A 0.55 kg robot head tilts on this post, which also passes a 4 mm cable with its 17.1 mm wide plug and houses a spring-loaded slider that holds the head up to 0.6 N m. From a datum on the tilt axis, with x along it and z up, a 4 mm pin runs through the post and an 18.3 mm wide toothed piece turns with it between the post's sides; the body's screw posts end at z -53, at (±49, ±9) and (±19.5, 0), and the post rises through an opening of 24.6 x 18.6 mm in a panel about 30 mm above them. The slider is 6 mm thick along x and 12.3 to 13 mm wide, moves 3 mm along z and is pushed up with 90 to 115 N by an 8 mm spring, whose cap is screwed on at z -66, y ±10.5, after the head is in place. The head's bushes sit on the pin from x ±12 outward, and when a push overcomes the slider, the head's floor stops against the post's front or rear at z -15 to -16; 20,000 are needed a year.

Cable, slider and spring all enter from below, so the post is a hollow box, open at both ends and drafted one way for a simple core. I mould it in PC-ABS, which stands a pet's knocks better than plain ABS.

The hollow is 17.8 x 12.6 mm at its top, enough for the plug. Small ribs inside keep the 6 mm slider in the middle, so the cable has the space beside it. The walls are about 2.5 to 2.9 mm, and 1.6 mm in the groove down the front and the rear; 0.6 N m bends the post with less than 1 MPa. A push ten times as hard, 6 N m, bears on a stop about 15.5 mm under the pin with some 390 N, and bends the two ears that hold the pin with about 15 MPa, which PC-ABS stands. It also bends the front or rear wall beside the groove, which this sum leaves out, so the first mouldings must be pushed that hard against both stops.

At the top, two rounded ears carry the pin in 4.2 mm holes, and one hole is flared to lead the pin in. At the foot, a 110 x 30 mm flange spreads the load to six screws. It is a 2.4 mm plate with a 10 mm deep rim and crossed ribs below, which brace it against twisting. Two bosses reach down to the cap and take the spring's force.

The model, in CadQuery:

```python
"""Neck. Origin on the tilt axis. Its hollow is open at both ends: the harness goes through with its plug on, and then the detent from below."""

import math
import cadquery as cq

WALL = 2.4
DRAFT_ANGLE = 0.6
DRAFT = math.tan(math.radians(DRAFT_ANGLE))
SIDES = (-1, 1)
BOSS, PILOT, CLEAR = 6, 2.3, 3.3                      # for 2.9 mm tapping screws
NECK_Y, NECK_W, NECK_D, NECK_TOP, PIVOT_Z, PIVOT_D = 56, 23.4, 17.4, 210, 218, 4
FLANGE_Z, FLANGE_DEEP, NECK_SCREWS, TRIM_SCREW_X = 165, 10, [(s * 49, NECK_Y + t * 9) for s in SIDES for t in SIDES], 19.5
NECK_BORE = (8.9, 6.3)
NECK_TIE_X = -11.6
DETENT_W = 6
CAP_Z = 152
CAP_SCREWS = [(0, s * 10.5) for s in SIDES]


def post(x, y, d, tip, root):
    """An upright boss or core pin, d across at its tip and drafted toward its root."""
    length = abs(root - tip)
    return cq.Solid.makeCone(d / 2, d / 2 + DRAFT * length, length, cq.Vector(x, y, tip), cq.Vector(0, 0, root - tip))


def block(x0, x1, y0, y1, tip, root, r=0.0):
    """An upright rib or pocket with the given plan at its tip, drafted toward its root."""
    length = abs(root - tip)
    grow = DRAFT * length
    plan = cq.Sketch().rect(abs(x1 - x0) + 2 * grow, abs(y1 - y0) + 2 * grow)
    if r:
        plan = plan.vertices().fillet(r + grow)
    plane = cq.Plane(origin=((x0 + x1) / 2, (y0 + y1) / 2, root), xDir=(1, 0, 0), normal=(0, 0, tip - root))
    return cq.Workplane(plane).placeSketch(plan).extrude(length, taper=DRAFT_ANGLE)


def shifted(places, x, y):
    return [(x + u, y + v) for u, v in places]


def neck_pin():
    """The pivot's holes, with a lead-in on the side that the pin comes from."""
    return (
        cq.Workplane("XY")
        .polyline([(-NECK_W / 2 - 1, 0), (-NECK_W / 2 - 1, PIVOT_D / 2 + 0.1), (NECK_W / 2 - 0.5, PIVOT_D / 2 + 0.1),
                   (NECK_W / 2 + 0.5, PIVOT_D / 2 + 1.1), (100, PIVOT_D / 2 + 1.1), (100, 0)])
        .close()
        .revolve(360, (0, 0, 0), (1, 0, 0))
    )


top, foot, ear, deep = NECK_TOP - PIVOT_Z, FLANGE_Z - PIVOT_Z, 8, FLANGE_DEEP
w, d = NECK_W / 2, NECK_D / 2

hollow = block(-NECK_BORE[0], NECK_BORE[0], -NECK_BORE[1], NECK_BORE[1], top + 0.5, foot - WALL - 0.5, 0.8)
for s in SIDES:
    for t in SIDES:
        hollow = hollow.cut(block(s * (DETENT_W / 2 + 0.65), s * (DETENT_W / 2 + 1.65), t * 5.2, t * d, foot - WALL - 1, top + 1))

# the flange's underside, braced against twisting
braces = (
    cq.Workplane("XY", origin=(0, 0, foot - deep + 1.5))
    .polyline([(22.4, -14), (24, -14), (44.6, 14), (43, 14)])
    .close()
    .extrude(deep - 2, taper=-DRAFT_ANGLE)
    .mirror("XZ", union=True)
    .mirror("YZ", union=True)
)
pocket = block(-53.2, 53.2, -13.2, 13.2, foot - WALL, foot - deep - 1, 2.2).cut(braces)

side_view = (
    cq.Workplane("YZ")
    .moveTo(-12, foot)
    .lineTo(12, foot)
    .lineTo(12, top)
    .lineTo(d + 0.2, top)
    .lineTo(ear, 0)
    .threePointArc((0, ear), (-ear, 0))
    .lineTo(-d - 0.2, top)
    .lineTo(-12, top)
    .close()
    .extrude(w + 2, both=True)
)
neck = block(-w + 0.1, w - 0.1, -d + 0.1, d - 0.1, ear, foot, 2.5).intersect(side_view)
neck = neck.cut(block(-w + WALL - 0.05, w - WALL + 0.05, -12, 12, top, ear + 1))
for s in SIDES:
    neck = neck.cut(block(-3, 3, s * (d - 0.3), s * (d + 3), foot, top + 1))
neck = neck.union(block(-55, 55, -15, 15, foot, foot - deep, 4))   # flange
neck = neck.cut(pocket)
neck = neck.union(cq.Workplane(obj=post(NECK_TIE_X, 0, 3.9, foot - 9, foot - 1)))    # the harness is tied to it
for x, y in CAP_SCREWS:
    neck = neck.union(cq.Workplane(obj=post(x, y, BOSS, CAP_Z - PIVOT_Z, foot - 1)))
neck = neck.cut(hollow)

# pilot holes from the face of each boss
face, depth = CAP_Z - PIVOT_Z, FLANGE_Z - CAP_Z + 0.1
for x, y in CAP_SCREWS:
    neck = neck.cut(cq.Workplane(obj=post(x, y, PILOT - 2 * DRAFT * depth / 2, face + depth, face - 0.1)))

screw_holes = (
    cq.Workplane("XY", origin=(0, 0, foot - 4))
    .pushPoints(shifted(NECK_SCREWS, 0, -NECK_Y) + [(s * TRIM_SCREW_X, 0) for s in SIDES])
    .circle(CLEAR / 2)
    .extrude(5)
)
neck = neck.cut(screw_holes).cut(neck_pin())

result = neck
```
